- Turns a hand knob's motion into the up-and-down travel of a microscope, 40 mm in all.
- Meshes with a brass rack of module 0.8, 20°, 8 mm wide. The shaft's distance from the rack can follow this part.
- Shaft: 6 mm, with a flat 8.5 mm to one side of the rack's middle. It is pushed in from the end after this part is in place.
- Room: a pocket 20 high, reaching from 7 on one side of the rack's middle to 15 on the other.
- Load: the microscope's weight, 24 N at the teeth; turned by hand many times a day.
- The whole travel should take less than one turn.
- 60 a year.

Forty millimetres in under a turn needs at least 16 teeth of this module. I take 18: the pitch diameter is 14.4, one turn moves 45 mm, and at 20° the teeth are not undercut. The tip diameter of 16 leaves 2 mm above and below in the pocket.

The teeth are 9 wide, so the 8 mm rack always has full contact. With 24 N on them the root stress is only about 13 MPa, so strength does not choose the material. I use stainless 303, which cuts cleanly, does not rust under fingers and runs well on brass.

The shaft comes in last, so the pinion is a separate piece with a hub 12 across and 8 long. An M3 set screw in it meets the shaft's flat. Bore and blank are turned in one chucking, so the hobbed teeth run true.

CAD program (build123d, mm):

```python
"""Focus pinion."""

from math import acos, cos, degrees, pi, radians, sin, tan
from build123d import *

WAYS = {"+X": (1, 0, 0), "-X": (-1, 0, 0), "+Y": (0, 1, 0), "-Y": (0, -1, 0), "+Z": (0, 0, 1), "-Z": (0, 0, -1)}
CENTRE = [(0, 0)]
CUT = Mode.SUBTRACT


def both(half, middle=0):
    return middle - half, middle + half


def polar(radius, angle, centre=(0, 0)):
    return centre[0] + radius * cos(radians(angle)), centre[1] + radius * sin(radians(angle))


BACKLASH = 0.04  # what a gear's teeth are cut thin
FOCUS_MODULE = 0.8
FOCUS_TEETH = 18
FOCUS_BORE = 6


def raise_sketch(sketch, axis, span, mode):
    low, high = sorted(span)
    plane = {"X": Plane.YZ.offset(low), "Y": Plane.XZ.offset(-low), "Z": Plane.XY.offset(low)}[axis]
    extrude(plane * sketch, amount=high - low, dir=WAYS["+" + axis], mode=mode)


def boss(d, axis, span, points=CENTRE, mode=Mode.ADD):
    with BuildSketch(mode=Mode.PRIVATE) as sketch:
        with Locations(*points):
            Circle(d / 2)
    raise_sketch(sketch.sketch, axis, span, mode)


def drill(d, axis, span, points=CENTRE):
    boss(d, axis, span, points, CUT)


def gear_teeth(module, teeth, span, start=0):
    """An involute spur gear about z, 20 degrees, with a tooth at the start angle."""
    pitch_r, pressure = module * teeth / 2, radians(20)
    base, root, tip = pitch_r * cos(pressure), pitch_r - 1.25 * module, pitch_r + module
    foot = max(base, root)

    def half(radius):
        roll = acos(min(base / radius, 1))
        return degrees((pi * module / 2 - BACKLASH) / (2 * pitch_r) + tan(pressure) - pressure - tan(roll) + roll)

    edges = []
    for angle in (start + 360 * i / teeth for i in range(teeth)):
        for side in (-1, 1):
            edges.append(Edge.make_three_point_arc(*[polar(r, angle + side * half(r)) for r in (foot, pitch_r, tip)]))
            if foot > root:
                edges.append(Edge.make_line(*[polar(r, angle + side * half(foot)) for r in (root, foot)]))
        edges.append(Edge.make_three_point_arc(*[polar(tip, angle + side * half(tip)) for side in (-1, 0, 1)]))
        edges.append(Edge.make_three_point_arc(*[polar(root, angle + a) for a in (half(foot), 180 / teeth, 360 / teeth - half(foot))]))
    raise_sketch(Face(Wire.combine(edges, tol=1e-5)[0]), "Z", span, Mode.ADD)


with BuildPart() as pinion:
    gear_teeth(FOCUS_MODULE, FOCUS_TEETH, both(4.5))
    boss(12, "Z", (4.5, 12.5))
    drill(FOCUS_BORE, "Z", (-5, 13))
    drill(3, "X", (0, 6), [(0, 8.5)])

result = pinion.part
```
